The cap closes one end of a vacuum interrupter's ceramic tube and joins it to the copper stem that carries it. Measured from the cap's outer end face, which rests on a stem shoulder 32 mm across, the stem passes through at 26 mm diameter. The tube's end face, 66 mm inside and 80 mm outside, lies at 29.3 mm, with a 0.3 mm soft copper ring on it. A stiffening ring 59 mm across lies flat inside, and a shield with a 69.5 mm skirt slides in from the open end. Both joints must stay vacuum-tight for 20 years against air pressure, after cooling from 800 °C beside alumina, which shrinks less. Currents up to 25 kA pass through the middle. Yearly need: 30,000.

The steel round the current should be non-magnetic, so I use 304L, and 1.2 mm sheet is thin enough to give a little as it shrinks more than the alumina. The cap is a plain cup, 72 mm across and 29 mm high. Its rim stands on edge on the copper ring, which leaves room for filler on both sides of the wall.

The blank is about 115 mm across, 1.6 times the cup, so one draw makes it; then the hole is pierced and the rim trimmed. The outer corner radius of 6 mm eases the draw and still leaves a flat floor 60 mm across for the 59 mm ring. The 69.6 mm bore lets the shield's skirt in. The hole is 26.1 mm, which leaves 0.1 mm for silver-copper filler. That filler does not wet bare stainless steel, so the cap is nickel-plated.

The model, in FreeCAD:

```python
"""Fixed cap."""

import FreeCAD as App
import Part
from FreeCAD import Vector

BRAZE_GAP = 0.1  # on the diameter
STEM_D = 26  # the copper stem, where it passes through the cap
CAP_D = 72
FIXED_CAP_H = 29
CAP_R = 6
CAP_T = 1.2


def rims(part, *places):
    """The round edges at the given (diameter, height) places."""
    return [e for e in part.Edges if isinstance(e.Curve, Part.Circle) for d, z in places
            if abs(2 * e.Curve.Radius - d) < 0.01 and (e.Curve.Center - Vector(0, 0, z)).Length < 0.01]


def drawn_cup(d, h, t, r):
    """A cup of sheet, its floor on z = 0."""
    outer = Part.makeCylinder(d / 2, h)
    outer = outer.makeFillet(r, rims(outer, (d, 0)))
    inner = Part.makeCylinder(d / 2 - t, h - t, Vector(0, 0, t))
    inner = inner.makeFillet(r - t, rims(inner, (d - 2 * t, t)))
    return outer.cut(inner)


cap = drawn_cup(CAP_D, FIXED_CAP_H, CAP_T, CAP_R)
cap = cap.cut(Part.makeCylinder((STEM_D + BRAZE_GAP) / 2, FIXED_CAP_H))

result = cap
Part.show(result)
```
